Robot arm, outward half of its housing. Datum: the shoulder's axis, where it crosses the plane in which both halves meet.

The inner half fixes the outline in that plane: a radius of 39.5 mm round the shoulder, 62 wide at 130 below it, and a radius of 36 round a point 218 below. Its lip stands 2 high, 1.35 inside the outline. It has three pillars for 2.9 mm screws on the centreline, 21 above, 24 below and 226 below the datum; they end 0.2 above the plane.

On the shoulder's axis a screw head, 10.5 across, stands 5.5 above the plane. Outside, an oval cap of 70 x 78 covers the shoulder, and a pad of 50 x 70 the hand, centred 213 below. Both are taped on, and no screw may show. The arm carries nothing but gets knocked. 2,000 a year.

Cap and pad decide where things go: two of the screws lie under the cap and the third under the pad, so the fixings can be reached from outside and still be hidden. Tape lets both covers be peeled off for service.

The shell is white ABS, injection moulded, 2.5 thick, and draws straight outward. It is a smooth dome that is fuller at the hand, 27.5 high, than at the shoulder. There the dome is cut by a flat, tilted 14° and only 2.2 thick, on which the cap lies. The flat passes 14.5 above the plane at the shoulder's axis and so clears the screw head.

Each screw sits at the bottom of a well that rests on the other half's pillar, so tightening it does not bend the skin. Round the edge the inside is cut back, 2.3 deep, to a 1.2 wall that closes over the neighbour's lip and keeps the halves in line.

CAD program (build123d, mm):

```python
"""Arm outer shell."""

import math
from functools import cache
from build123d import *

THIN = 2.5  # small mouldings
CLEAR = {2.2: 2.5, 2.9: 3.3, 3: 3.4, 4: 4.5, 5: 5.5, 6: 6.6, 8: 8.4}  # clearance holes
WELL = {2.2: 5.4, 2.9: 7, 3: 7, 4: 9}  # bore of a screw's well
ROUND = 0.5523  # the fullness of a circle
ARM_L = 218
ARM_R = (39.5, 27, 36)
ARM_ROWS = [(0, 0), (9, -0.8), (16, -3), (21.5, -7), (25.3, -13), (27.5, -21)]
ARM_OUTER = 23
ARM_SCREWS = [(0, 21), (0, -24), (0, -226)]
CAP_Z = 14.3
CAP_SLOPE = 14


def tan(degrees):
    return math.tan(math.radians(degrees))


def rod(start, way, d, length):
    return Solid.make_cylinder(d / 2, length, Plane(start, z_dir=way))


def peg(start, way, d, length, draft=1):
    """A drafted pin that is d across at its start and widens along way."""
    return Solid.make_cone(d / 2, d / 2 + length * tan(draft), length, Plane(start, z_dir=way))


def well(seat, way, size, length, spare=0):
    """A screw's well that stands on seat and opens along way: its boss, its bore and its hole."""
    seat, way = Vector(seat), Vector(way)
    return peg(seat, way, WELL[size] + 4, length, 0.7), peg(seat + way * (THIN - spare), way, WELL[size] + 2 * spare, length + 20, 0.7), rod(seat - way, way, CLEAR[size], THIN + 2)


def ruled(*wires):
    return Solid.make_loft(list(wires), ruled=True)


def even(rows, count):
    """Rows at even steps, on curves that pass through the given ones and never overshoot them."""
    steps = [math.hypot(b[0] - a[0], max(abs(v - u) for u, v in zip(a[1:4], b[1:4]))) for a, b in zip(rows, rows[1:])]
    rates = [[(v - u) / h for u, v in zip(a, b)] for a, b, h in zip(rows, rows[1:], steps)]
    slopes = [rates[0], *([2 * p * q / (p + q) if p * q > 0 else 0 for p, q in zip(a, b)] for a, b in zip(rates, rates[1:])), rates[-1]]
    out = []
    for i in range(count):
        s, k = i * sum(steps) / (count - 1), 0
        while k < len(steps) - 1 and s > steps[k]:
            s, k = s - steps[k], k + 1
        t, h = s / steps[k], steps[k]
        out.append([(1 + 2 * t) * (1 - t) ** 2 * a + t * (1 - t) ** 2 * h * p + t * t * (3 - 2 * t) * b + t * t * (t - 1) * h * q for a, b, p, q in zip(rows[k], rows[k + 1], slopes[k], slopes[k + 1])])
    return out


def inset(rows, wall, sizes):
    """The rows of the surface that lies wall inside; the first sizes after the height shrink."""
    out = []
    for k, row in enumerate(rows):
        a, b = rows[max(k - 1, 0)], rows[min(k + 1, len(rows) - 1)]
        leans = [math.atan2(a[i] - b[i], b[0] - a[0]) for i in range(1, sizes + 1)]
        drop = wall * math.sin(max(*leans, 0))
        out.append([row[0] - drop, *(v - (wall - drop * math.sin(t)) / math.cos(t) for v, t in zip(row[1:], leans)), *row[sizes + 1:]])
    return out


def skin(section, rows, count, sizes, wall=0, past=(0, 0)):
    """A smooth solid through rows; with wall, the one that lies so far inside. past runs it on beyond its two ends."""
    rows = inset(even(rows, count), wall, sizes)
    for k, near, far in ((0, 1, past[0]), (-1, -2, past[1])):
        f = far / math.dist(rows[k][:2], rows[near][:2])
        rows[k] = [v + (v - u) * f for u, v in zip(rows[near], rows[k])]
    return Solid.make_loft([section(*row) for row in rows])


UP = (0, 0, 1)


def arm_wire(z, grow, fall=0):
    """The arm's outline; it stands z over the parting at the hand, and lower by fall at the shoulder."""
    top, waist, hand = (r + grow for r in ARM_R)
    lift = lambda x, y: (x, y, z - fall * (1 + y / ARM_L))
    half = [[(0, top), (ROUND * top, top), (top, ROUND * top), (top, 0)], [(top, 0), (top, -45), (waist, -95), (waist, -150), (hand, -185), (hand, -ARM_L)],
            [(hand, -ARM_L), (hand, -ARM_L - ROUND * hand), (ROUND * hand, -ARM_L - hand), (0, -ARM_L - hand)]]
    return Wire([Edge.make_bezier(*[lift(s * x, y) for x, y in curve[::s]]) for s in (1, -1) for curve in half[::s]])


@cache
def arm_body(shoulder, wall=0):
    return skin(arm_wire, [(z, grow, z * (1 - shoulder / ARM_ROWS[-1][0])) for z, grow in ARM_ROWS], 10, 1, wall, (bool(wall), 0))


def arm_lap(wall, z0, z1):
    return ruled(*[arm_wire(z, -wall - abs(z) * tan(2)) for z in (z0, z1)])


def arm_wells(spare=0):
    return [well((x, y, 0.2), UP, 2.9, 30, spare) for x, y in ARM_SCREWS]


CAP_SEAT = Location((0, 1, CAP_Z), (-CAP_SLOPE, 0, 0))

with BuildPart() as shell:
    add(arm_body(ARM_OUTER))
    split(bisect_by=Plane(CAP_SEAT), keep=Keep.BOTTOM)
    add(arm_body(ARM_OUTER, THIN).split(Plane(CAP_SEAT).offset(-2.2), Keep.BOTTOM).cut(*[w[0] for w in arm_wells()]), mode=Mode.SUBTRACT)
    add([arm_lap(1.2, -0.5, 2.3).cut(*[w[0] for w in arm_wells()]), *[s for w in arm_wells() for s in w[1:]]], mode=Mode.SUBTRACT)

result = shell.part
```
